Inside a welding robot's forearm joint, a 20 mm torch cable and four motor leads, together about 39 mm across, must be kept off a hollow shaft of 55 mm bore that spins round them at up to 2750 rpm. The guard is fixed to the forearm and swings ±190° with it: from the forearm's seat as datum, a 53 mm bore goes 12 mm forward and four M3 threads lie on a 63 mm circle, in a room 73 across and 7.5 deep, and at 238 to 244 mm to the rear a fixed cover offers a 53.4 mm bore. Right behind it, the rubber entry that holds the cables has a recess 55 across and 4 deep. The cables rub and twist at both mouths, nobody can grease it, and we build 400 robots a year.

The sleeve must be thin, slide dry in the cover and not chafe cables. Acetal does all three, and at this number it is turned from tube without a mould.

The outside is 52.9 mm. That fits the forearm's bore, runs with 0.5 mm of play in the cover, and lies 1 mm clear of the spinning shaft all round, or 0.8 mm at the rear when that play is all on one side. A 49 mm bore leaves a wall of almost 2 mm and gives the 39 mm bundle room to twist.

The tube is 260 long, so it stands 2 mm out of its bore at each end and no metal edge meets a cable. Both mouths flare to 51 over 5 mm, as that is where the cables bend.

A 72 × 4 flange with four M3 holes holds it to the forearm. It leaves 3.5 mm of the room for low screw heads. The rear end is only guided and has 2 mm free behind it in the entry's recess, so the sleeve can grow with heat: 50 °C more adds about 1.4 mm.

CAD program (build123d, mm):

```python
"""Guide sleeve. z = 0 is the forearm's seat, and z runs to the rear."""

from math import acos, cos, radians, sin, tan
from typing import NamedTuple
from build123d import *

PITCH = {3: 0.5, 4: 0.7, 5: 0.8, 6: 1.0, 8: 1.25, 10: 1.5, 12: 1.75}
CLEAR = {3: 3.4, 4: 4.5, 5: 5.5, 6: 6.6, 8: 9, 10: 11, 12: 13.5}
LEAD_IN = 0.5
FIT, WIDE_FIT = 0.04, 0.1  # what comes off a spigot that enters an H7 seat, and off a reducer's pilot
Z = Vector(0, 0, 1)


def polar(r, angle):
    return r * cos(radians(angle)), r * sin(radians(angle))


def ring(pcd, count, start=0):
    return [polar(pcd / 2, start + 360 * k / count) for k in range(count)]


class Dowel(NamedTuple):
    """A diamond pin that clocks a face; half of it lies on each side. Its head has the same play as the pilot beside it."""
    d: float
    length: float
    at: tuple
    play: float = FIT


class Cycloid(NamedTuple):
    """A two-stage cycloidal reducer. Heights count from its output face toward the motor."""
    carrier: float
    case: float
    flange: float
    pilot: float
    flange_from: float
    flange_to: float
    length: float
    case_holes: list
    case_screw: int
    output_holes: list
    output_screw: int
    planets: list
    hub: float  # of the input gear, where the lip seal runs
    seal: float
    motor_at: float
    ratio: int
    output_dowel: Dowel
    case_dowel: Dowel


CLUSTERS = [polar(r, a + b) for a in (60, 180, 300) for r, b in ((70, -17), (70, 0), (70, 17), (49.5, 0))]
ROWS = [(s * u, v) for s in (1, -1) for u, v in ((31, -20), (34, 0), (31, 20))]
RV110 = Cycloid(168, 192, 250, 182, 55, 75, 95, ring(226, 12), 8, CLUSTERS, 12, ring(84, 3), 40, 55, 121, 111, Dowel(10, 24, polar(70, 28)), Dowel(8, 24, polar(113, -45), WIDE_FIT))
RV25 = Cycloid(100, 120, 148, 118, 27, 45, 63, ring(134, 16, 11.25), 5, ROWS, 10, ring(52, 2, 90), 32, 45, 141, 121, Dowel(8, 20, polar(41, 58)), Dowel(5, 20, polar(67, 0), WIDE_FIT))
J4_REAR = 84
BELT_COVER_DEPTH = 31


def at_z(z):
    return Plane.XY.offset(z)


def on(plane, points):
    return [plane.from_local_coords((u, v, 0)) for u, v in points]


def outline(plane, points):
    """A closed sketch through points (u, v); (u, v, r) rounds that corner."""
    turns = []
    for before, p, after in zip(points[-1:] + points[:-1], points, points[1:] + points[:1]):
        here = Vector(p[0], p[1])
        a, b = (Vector(before[0], before[1]) - here).normalized(), (Vector(after[0], after[1]) - here).normalized()
        r, half = p[2] if len(p) > 2 else 0, acos(max(-1, min(1, a.dot(b)))) / 2
        turns.append([here + a * (r / tan(half)), here + (a + b).normalized() * (r / sin(half) - r), here + b * (r / tan(half))] if r else [here])
    edges = []
    for turn, following in zip(turns, turns[1:] + turns[:1]):
        if len(turn) > 1:
            edges.append(Edge.make_three_point_arc(*turn))
        if (following[0] - turn[-1]).length > 1e-6:
            edges.append(Edge.make_line(turn[-1], following[0]))
    return plane * Face(Wire(edges))


def turned(points, plane=Plane.XY):
    """Half section of a round piece about the plane's normal: points (diameter, height) or (diameter, height, radius)."""
    return outline(Plane(plane.origin, x_dir=plane.x_dir, z_dir=-plane.y_dir), [(p[0] / 2, *p[1:]) for p in points])


class Holes(NamedTuple):
    """Like holes that start at spots and go along way. head: a counterbore (diameter, height) above the spot."""
    kind: str  # drilled, reamed, bored (flat floor), seat (H7, with a lead-in), dowel (reamed, blind), tapped (blind) or threaded (through)
    spots: list
    way: Vector
    d: float
    depth: float
    head: tuple = ()
    cored: float = 0  # what the casting or an earlier hole leaves open
    sink: float = 0  # diameter of a countersink of 90 degrees

    @property
    def drill_depth(self):
        return self.depth + 3 * PITCH[self.d] if self.kind == "tapped" else self.depth + (self.kind == "dowel")

    @property
    def lead_in(self):
        """The large seats take O-rings."""
        return 2 * LEAD_IN if RV25.pilot <= self.d <= RV110.pilot else LEAD_IN

    def section(self):
        d, depth = self.d, self.depth
        top = [(0, -self.head[1]), (self.head[0], -self.head[1]), (self.head[0], 0), (d, 0)] if self.head else [(0, 0), (d, 0)]
        if self.kind == "seat":
            top = [(0, 0), (d + 2 * self.lead_in, 0), (d, self.lead_in)]
        if self.sink:
            top = [(0, 0), (self.sink, 0), (d, (self.sink - d) / 2)]
        if self.kind in ("tapped", "dowel"):
            core = d - (PITCH[d] if self.kind == "tapped" else 0.2)
            return top + [(d, depth), (core, depth), (core, self.drill_depth), (0, self.drill_depth + core / 2 * tan(radians(20)))]
        return top + [(d, depth), (0, depth)]

    def seats(self, lift=0):
        """Where the screws stand: the head on the spot, or lift above it."""
        return [Location(Plane(p - self.way * lift, z_dir=-self.way)) for p in self.spots]

    def threads(self):
        return [{"male": False, "d": self.d, "pitch": PITCH[self.d], "from": list(p), "to": list(p + self.way * self.depth)} for p in self.spots]


def drill(*groups):
    for holes in groups:
        tool = Solid.revolve(turned(holes.section()), 360, Axis.Z)
        add([tool.moved(Location(Plane(p, z_dir=holes.way))) for p in holes.spots], mode=Mode.SUBTRACT)


BELT_COVER_X = J4_REAR - BELT_COVER_DEPTH
SLEEVE_D = 53
SLEEVE_BORE = 49
SLEEVE_X = 297
COLLAR_WEB = 309
SLEEVE_FLANGE = (72, 4)
SLEEVE_SCREWS = ring(63, 4, 45)


def chamfered(steps, bore=0, c=LEAD_IN):
    """Half section of a shaft from steps (diameter, from, to), with a lead-in at each end and each rising shoulder."""
    points = []
    for k, (d, start, end) in enumerate(steps):
        before, after = steps[k - 1][0] if k else bore, steps[k + 1][0] if k + 1 < len(steps) else bore
        points += [(d - 2 * c, start), (d, start + c)] if d - before > 2 * c + 0.5 else [(d, start)]
        points += [(d, end - c), (d - 2 * c, end)] if d - after > 2 * c + 0.5 else [(d, end)]
    return [(bore, steps[0][1]), *points, (bore, steps[-1][2])]


SLEEVE_STEPS = [(SLEEVE_D - 0.1, SLEEVE_X - COLLAR_WEB - 2, 0), (SLEEVE_FLANGE[0], 0, SLEEVE_FLANGE[1]), (SLEEVE_D - 0.1, SLEEVE_FLANGE[1], SLEEVE_X - BELT_COVER_X + 2)]
SLEEVE_MOUTH = [(SLEEVE_BORE + 2, 0), (SLEEVE_BORE + 0.8, 1.5), (SLEEVE_BORE, 5)]  # diameter, depth
SLEEVE_FIXING = Holes("drilled", on(at_z(SLEEVE_FLANGE[1]), SLEEVE_SCREWS), -Z, CLEAR[3], SLEEVE_FLANGE[1])


def sleeve_mouth(end, way):
    return [(d, end + way * depth) for d, depth in SLEEVE_MOUTH]


with BuildPart() as part:
    revolve(turned(chamfered(SLEEVE_STEPS, SLEEVE_BORE, 0.3)[1:-1] + sleeve_mouth(SLEEVE_STEPS[-1][2], -1) + sleeve_mouth(SLEEVE_STEPS[0][1], 1)[::-1]), Axis.Z)
    drill(SLEEVE_FIXING)

result = part.part
```
